Stretch film and string from warehouse floors wind themselves round a drive wheel's axle and cut its oil seal, so the gap between the turning axle and the fixed gearbox snout must be covered. The snout ends in a seat of 94.1 mm diameter, 8 mm long, behind which it steps up to 100 mm; in front of its end face the axle's 90 mm flange begins at 6.5 mm and the wheel's web at 18.5 mm, both turning at 150 rpm. Only the pull of caught film loads the part, and 500 a year are wanted.

A plain steel ring does this, turned from S355 tube. Its 94 mm bore is pressed on the snout with 0.1 mm of grip, so it needs no screws that film could catch on.

In front of the snout the bore narrows to 92 mm and runs on over the axle's flange. It overlaps the flange by 7.5 mm with a gap of 1 mm all round, so film would have to turn inward through a narrow slot to reach the seal. The ring is 22 mm long and ends 4.5 mm before the wheel's web. Outside it is 102 mm, 1 mm proud of the snout, with a chamfer at that end. The wall over the flange is 5 mm, stiff enough to keep the gap when something pulls on it.

The part in build123d (millimetres):

```python
"""String guard. z = 0 is its end at the snout's step, 8 mm behind the snout's end face; the wheel lies toward -z."""

from math import radians, sin, tan
from build123d import *

SNOUT_END = -8
GUARD_SEAT = 94
GUARD_SECTION = [(GUARD_SEAT, 0, 0.5), (GUARD_SEAT, SNOUT_END - 0.5), (92, SNOUT_END - 0.5), (92, -22, 0.4), (102, -22, 0.4), (102, 0, 1)]


def path(points):
    """A closed outline as (start, middle of an arc or None, end) pieces, with its corners chamfered or rounded."""
    ends = []
    for before, here, after in zip(points[-1:] + points[:-1], points, points[1:] + points[:1]):
        p, size = Vector(*here[:2]), here[2] if len(here) > 2 else 0
        u, v = (Vector(*before[:2]) - p).normalized(), (Vector(*after[:2]) - p).normalized()
        half = radians(u.get_angle(v)) / 2
        back = size if size >= 0 else -size / tan(half)
        ends.append((p + u * back, p - (u + v).normalized() * size * (1 / sin(half) - 1) if size < 0 else None, p + v * back))
    pieces = [piece for corner, following in zip(ends, ends[1:] + ends[:1]) for piece in (corner, (corner[2], None, following[0]))]
    return [piece for piece in pieces if (piece[0] - piece[2]).length > 1e-6]


def outline(points):
    face = Face(Wire([Edge.make_line(a, b) if middle is None else Edge.make_three_point_arc(a, middle, b) for a, middle, b in path(points)]))
    return face if face.normal_at().Z > 0 else -face


def radii(section):
    return [(d / 2, *rest) for d, *rest in section]


def half_section(section):
    return Plane.XZ * outline(radii(section))


section = GUARD_SECTION

with BuildPart() as piece:
    revolve(half_section(section), Axis.Z)

result = piece.part
```
